The debris collector under an airfield sweeping vehicle has two upright side plates, 508 mm apart between their inner faces. Four identical members tie them together. The hardest-worked one carries two upstanding brackets, 24 mm either side of its middle, through which the lift pulls with up to 2 kN in all and twists the member with about 100 N·m. Two others support bins with up to 20 kg of debris and have 33 mm of height to lie in. Two of the four must accept M6 screws from above, 150 mm either side of the middle, for covers that are removed often. Expect water, grit and de-icing fluid; 80 are needed a year.

Twist and bending together call for a closed section, so I use 30 x 30 x 3 mm square tube in 304, sawn to 508 mm and welded between the plates. Each bracket brings 1 kN at 230 mm from the nearer plate: 230 N·m. The pull may lie along the tube's diagonal, where the section modulus is only about 1,900 mm³, which makes 120 MPa. Half the twist goes to each end and adds about 11 MPa of shear. Annealed 304 yields at about 205 MPa.

A 3 mm wall gives an M6 screw only three threads. The top wall therefore has two 9 mm holes, 150 mm either side of the middle, for rivet nuts. Bending there is under half of its peak. All four tubes are drilled alike, so there is one part to stock; the price is two open holes in the top of each tube that carries no cover. The plates close the tube's ends, so with holes in the top wall alone, water and de-icing fluid that get in would stay there and could freeze. Both 9 mm holes therefore go on through the bottom wall, in all four tubes, and drain it; bending stress in the section left there stays under 70 MPa.

The model, in FreeCAD:

```python
"""Cross tube."""

import FreeCAD as App
import Part
from FreeCAD import Vector

RIVET_NUT = {5: (7, 15, 12), 6: (9, 15, 15), 8: (11, 17, 17), 10: (13, 21, 21)}  # hole, length and depth by thread; M5 is closed, and keeps water out
SIDE_IN = 254
CROSS_TUBE = 30
BIN_SCREW_X = 150


def span(size, middle=0):
    return middle - size / 2, middle + size / 2


def box_tube(w, h, length, wall, r):
    outer = Part.makeBox(length, w, h, Vector(-length / 2, -w / 2, -h / 2))
    long_edges = [e for e in outer.Edges if e.BoundBox.XLength > length / 2]
    outer = outer.makeFillet(r, long_edges)
    inner = Part.makeBox(length + 2, w - 2 * wall, h - 2 * wall,
                         Vector(-length / 2 - 1, -w / 2 + wall, -h / 2 + wall))
    return outer.cut(inner)


tube = box_tube(CROSS_TUBE, CROSS_TUBE, 2 * SIDE_IN, 3, 3)
for x in span(2 * BIN_SCREW_X):  # rivet nuts go in the top wall; the holes below them drain the tube
    tube = tube.cut(Part.makeCylinder(RIVET_NUT[6][0] / 2, CROSS_TUBE + 2, Vector(x, 0, -CROSS_TUBE / 2 - 1)))

result = tube
Part.show(result)
```
